A mitre saw's turntable clicks into preset angles when this lever drops into notches in a fixed 2 mm steel scale, and the user's thumb lifts it out again. Measured from its 4 mm pivot pin, the notches are 2.6 mm wide, lie between 90 and 95.6 mm behind, are open at the end nearer the pin and have their floor 23 mm below; a coil spring of 6 mm diameter and 0.6 mm wire presses down 46 mm behind and 6 mm above, a stop 83 mm behind and 13.6 mm above ends the lift at about 5°, a washer there must stay 11 mm below, and a plastic thumb pad is to be moulded on from 70 mm ahead. Side cheeks guide the lever near the notch and at the pivot; a push on the turntable loads the notch sideways with 130 N, and the yearly number is 20,000.

The lever is a flat profile, so I blank it from 2.5 mm C45 sheet. That leaves 0.05 mm each side in the notch. The tooth is 6 mm long and reaches the floor, so it fills the scale's full 2 mm.

Above the scale the tooth widens to 13 mm where it meets the bar, 14 mm above the side load. The stress is highest there, 130 × 14 / (13 × 2.5² / 6) = 134 MPa. Strength is not the problem; wear on the tooth's edges is, so the lever is hardened and tempered.

At 5° the tooth rises about 8 mm, well clear of the scale. The bar is 14 mm deep behind the pivot, and its underside stays 3 mm above the washer. A nib 3.6 mm wide stands inside the spring and keeps it in place. In front the bar runs on to 91 mm, with a 3.2 mm hole through which the pad's plastic flows and locks.

The part in FreeCAD (millimetres):

```python
"""Detent lever."""

import math
import FreeCAD as App
import Part
from FreeCAD import Vector

DECK_Z = 41
NOTCH_R = 141.5
FRONT_X = 303
LEVER_AT = (236, 64)
LEVER_Y = -18
LEVER_T = 2.5
LEVER_SPRING_X = 190
LEVER_TOP = 70

TOOTH_X, PAD_X = math.sqrt(NOTCH_R ** 2 - LEVER_Y ** 2) + 0.5, FRONT_X + 3
LEVER_EYES = [(0, 0, 2.1), (PAD_X + 13 - LEVER_AT[0], 0.5, 1.6)]  # for its pin, and for the pad to flow through
LEVER = [(x - LEVER_AT[0], z - LEVER_AT[1], r) for x, z, r in [
    (TOOTH_X, DECK_Z, 1), (TOOTH_X + 6, DECK_Z, 1), (TOOTH_X + 6, 56, 2), (232, 56, 3), (238, 46, 2), (245, 46, 2), (245, 59, 2), (PAD_X + 21, 59, 1.5),
    (PAD_X + 21, LEVER_TOP, 1.5), (LEVER_SPRING_X + 1.8, LEVER_TOP, 0.3), (LEVER_SPRING_X + 1.8, LEVER_TOP + 4, 1), (LEVER_SPRING_X - 1.8, LEVER_TOP + 4, 1),
    (LEVER_SPRING_X - 1.8, LEVER_TOP, 0.3), (TOOTH_X - 7, LEVER_TOP, 2), (TOOTH_X - 7, 56, 3), (TOOTH_X, 47, 3)]]

points = [Vector(x, y, -LEVER_T / 2) for x, y, _ in LEVER]
lever = Part.Face(Part.makePolygon(points + points[:1])).extrude(Vector(0, 0, LEVER_T))
for x, y, r in LEVER:
    corner = min(lever.Edges, key=lambda e: e.CenterOfMass.distanceToPoint(Vector(x, y, 0)))
    lever = lever.makeFillet(r, [corner])

for x, y, r in LEVER_EYES:
    lever = lever.cut(Part.makeCylinder(r, 2 * LEVER_T, Vector(x, y, -LEVER_T)))

result = lever
Part.show(result)
```
